Design the cover that closes the long side of a wheeled robot's base, in front of its drive wheel. Heights are from the floor and lengths from the middle of the side. The covers round the corners end at ±286.3 mm, a skirt's top is at 65 mm, and the underside of a steel plate is at 168 mm. That plate is 8 mm thick, and its edge lies 4 mm behind the cover's outer face. Scanners look out above it, up to 213 mm. Brackets already planned hold the cover from behind, at three points along the top and two along the bottom. It meets shoes, trolleys and oil mist; 200 are needed a year.

Everything holds this cover from behind, so it can be a plain flat sheet without a hole in its face. I laser-cut it from 1.5 mm DC01 steel, to which brackets can be welded before coating. A moulded panel would need a tool that 200 a year don't pay for.

The sheet is 571.4 mm long, which leaves a 0.6 mm seam at each end. It stands from the skirt's top at 65 mm to the plate's underside at 168 mm.

In the middle it rises to 178 mm, 2 mm above the plate's top, and so hides the plate's edge there. This crest is 344 mm long at its foot and 320 mm at its top, with 4 mm radii at its upper corners. It takes only the lowest 2 mm of the scanners' opening.

The model, in CadQuery:

```python
"""Lower side cover, drawn lying down: x runs along the side from its middle, y is the height from the floor, and z = 0 is the outer face."""

import cadquery as cq

SKIN, SEAM = 1.5, 0.6
LOWER_Z = 65
SLOT_Z = 168
LOWER_SEAM_X = 286
CREST = (172, 160, 178)  # the lower side cover's raised middle: half length below and above, height

half_length = LOWER_SEAM_X - SEAM / 2

cover = (
    cq.Workplane("XY")
    .polyline(
        [
            (-half_length, LOWER_Z),
            (half_length, LOWER_Z),
            (half_length, SLOT_Z),
            (CREST[0], SLOT_Z),
            (CREST[1], CREST[2]),
            (-CREST[1], CREST[2]),
            (-CREST[0], SLOT_Z),
            (-half_length, SLOT_Z),
        ]
    )
    .close()
    .extrude(-SKIN)
    .edges("|Z and >Y")
    .fillet(4)
)

result = cover
```
